Please design the right-hand skin of the delivery robot's cabinet. Guests and luggage lean on it, about 100 N, and our technicians take it off often.

Datum: the floor midway between the drive wheels. The frame's flat side is 175 mm out, and the skin's outside should be 206 out. It runs from 161 ahead, beside the door's slot, round the rear corner to the rear panel's edge, 153 from the centreline. The base's upper edge rises rearward by 4° from a height of 250 at the front. The cap starts at 898; its inside is 203 out.

Fixings in the frame (mm behind the axle, height): M4 threads at (−146, 243), (−60, 236), (120, 236), (−120, 908) and (100, 908), hidden behind cap and base; 3.9 tapping screws from inside, through 4.5 holes, at (213; 370, 620, 780). A door arm passes 196.3 out, and the arms sweep heights from 344 to 782. A steel strip, 24 × 630 and 4.76 thick, is taped upright inside the skin's front edge, with its middle at (−146, 576). 3,000 a year.

A skin that turns a corner and carries its own fixings suits moulding at this volume: painted ABS, 3 mm thick.

The three bosses at the rear locate it. A moulding this long shrinks by an uncertain amount, about 1.5 mm over 700, so the other five points must float. They are tabs with 5.7 bores for M4 screws, and any two of them take up 1.7.

These three bosses hold M4 brass inserts, because tapping screws that are taken out often wear out their threads in ABS. They are 9 across, with holes 5 wide and 7 deep for inserts 6 long, which are set with heat, flush with the bosses' ends. Beyond the inserts the holes go on to the skin, 4.7 wide, or the thick plastic would leave sink marks in the painted face. The frame's designer is asked to replace the three tapping screws by M4 x 12 screws, which pass through the same 4.5 holes.

The tabs reach behind cap and base, where no screw shows. They are cranked 3.4 inward; a washer and a button head then end at 202.6, just inside the cap's 203.

Three tubular props stand against the frame, and five upright ribs, 4 deep, stiffen the middle against leaning. The front edge has no prop for 494, because the arms pass there, and it can't do without the steel strip. A band of skin 100 wide with its lip and the first rib, even if held firm at both props, would give 100 × 494³ / (192 × 2300 × 480) = 57 mm by calculation, and the arm is only 1.7 from the lip. The strip alone gives 1.4 if it is held firm at the props and 5.5 if it merely rests there, so the lip may still touch the arm. How far it gives under 100 N has to be tested, at the front edge above all. A lip 5 deep beside the door's slot hides the inside, and still clears the arm by 1.7.

The model, in build123d:

```python
"""Right panel."""

import functools
import math
from build123d import *

SIDES = (-1, 1)
Y = Vector(0, 1, 0)
WALL = 3
DRAFT = 0.6
END_R = 1800  # crown of the front and the rear
LEDGE_Z, SEAM_X, SEAM_RISE = 250, -162, 4  # behind the doors the seam to the cabinet rises, in degrees
CABINET = (241, 206, 58)
CAP_Z, GAP, REAR_Y = 898, 0.8, 153
BACK_SCREW_X = 213
PANEL_SCREWS, TAB_SCREWS = [(BACK_SCREW_X, z) for z in (370, 620, 780)], [(-146, 243), (-60, 236), (120, 236), (-120, 908), (100, 908)]  # x, z
PANEL_RESTS, TAB_W, TAB_OUT, TAB_IN, TAB_DRAFT = [(-126, 316), (-126, 810), (88, 540)], 20, 3.4, 6.3, 5
TAB_BOSS = 9.6
TAB_BORE = 5.7
FRAME_Y = 175
SEAM_PLANE = Plane(Location((SEAM_X, 0, LEDGE_Z), (0, -SEAM_RISE, 0)))


def slope(degrees):
    return math.tan(math.radians(degrees))


def block(x0, x1, y0, y1, z0, z1):
    return Solid.make_box(x1 - x0, y1 - y0, z1 - z0, Plane((x0, y0, z0)))


def peg(at, way, d, length, draft=0.0):
    """A round boss or hole that is d across at its start and widens by the draft."""
    plane = Plane(at, z_dir=way)
    return Solid.make_cone(d / 2, d / 2 + length * slope(draft), length, plane) if draft else Solid.make_cylinder(d / 2, length, plane)


def pilot(at, way, d, room):
    """A moulded screw hole: it narrows by the draft and goes down to the wall round the room."""
    return peg(at, way, d + 0.1, 45, -0.5) & room


def plan(size, inset=0.0):
    """The outline from above: straight sides, crowned ends, round corners."""
    length, width, corner = size
    with BuildSketch() as outline:
        Rectangle(3 * length, 2 * (width - inset))
        for end in SIDES:
            with Locations(Location((end * (length - END_R), 0), 90)):
                Circle(END_R - inset, mode=Mode.INTERSECT)
        fillet(outline.vertices(), corner - inset)
    return outline.sketch


def upright(outline, z0, z1):
    return Solid.extrude(outline.face().moved(Pos(0, 0, z0)), (0, 0, z1 - z0))


@functools.cache
def cabinet_room(inset=WALL):
    return upright(plan(CABINET, inset), 150, 1000)


@functools.cache
def cabinet_body():
    """All between base and cap."""
    with BuildPart() as body:
        add(upright(plan(CABINET), 200, CAP_Z - GAP))
        split(bisect_by=SEAM_PLANE.offset(GAP))
    return body.part


def cabinet_wall():
    """The skin from which side and rear panels are cut."""
    return cabinet_body() - cabinet_room()


def seam_z(x):
    return LEDGE_Z + (x - SEAM_X) * slope(SEAM_RISE)


def panel_tabs(depth):
    """The right panel's tabs, from its inner face to this depth."""
    reach = TAB_BOSS / 2 + 1.5
    with BuildPart() as tabs:
        with BuildSketch(Plane.XZ.offset(WALL - CABINET[1])):
            for x, z in TAB_SCREWS:
                z0, z1 = (CAP_Z - GAP - WALL, z + reach) if z > CAP_Z else (z - reach, seam_z(x) + 4)
                with Locations((x, z0)):
                    Rectangle(TAB_W, z1 - z0, align=(Align.CENTER, Align.MIN))
        extrude(amount=depth, taper=TAB_DRAFT)
    return tabs.part


def tab_cranks():
    """The room between the tabs and the skins that cover them, for washers and screw heads."""
    return list((panel_tabs(TAB_OUT) - cabinet_body()).solids())


@functools.cache
def make_right_panel():
    inside, front, top = CABINET[1] - WALL, SEAM_X + 1, CAP_Z - GAP
    with BuildPart() as panel:
        add(cabinet_wall() & block(front, 260, REAR_Y + GAP / 2, 220, 0, 1000))
        with BuildSketch(Plane.XY.offset(LEDGE_Z + 2)):  # lip beside the upper door's slot
            Polygon((front, inside), (front + 0.1, inside - 5), (front + 2, inside - 5), (front + 2.2, inside), align=None)
        extrude(amount=top - LEDGE_Z - 2)
        with BuildSketch(Plane.XZ.offset(-inside)):  # ribs
            with Locations((5, 585)):
                with GridLocations(55, 0, 5, 1):
                    Rectangle(1.8, 600)
        extrude(amount=4, taper=2)
        add(panel_tabs(TAB_IN))  # cranked tabs that reach behind the cap and the base shells
        add(tab_cranks(), mode=Mode.SUBTRACT)
        for x, z in PANEL_SCREWS + PANEL_RESTS:
            outside, bore = (9, 4.7) if x == BACK_SCREW_X else (8, 5.4)
            add(peg((x, FRAME_Y, z), Y, outside, inside - FRAME_Y + 1, DRAFT) & cabinet_room(WALL / 2))
            add(pilot((x, FRAME_Y, z), Y, bore, cabinet_room()), mode=Mode.SUBTRACT)
        add([peg((x, FRAME_Y, z), Y, 5, 7) for x, z in PANEL_SCREWS], mode=Mode.SUBTRACT)  # for M4 inserts
        for x, z in TAB_SCREWS:
            add(peg((x, FRAME_Y, z), Y, TAB_BOSS, inside - FRAME_Y - TAB_OUT - 1, DRAFT))
            add(peg((x, inside - TAB_OUT, z), -Y, TAB_BORE, inside - FRAME_Y, 0.5), mode=Mode.SUBTRACT)
    return panel.part


result = make_right_panel()
```
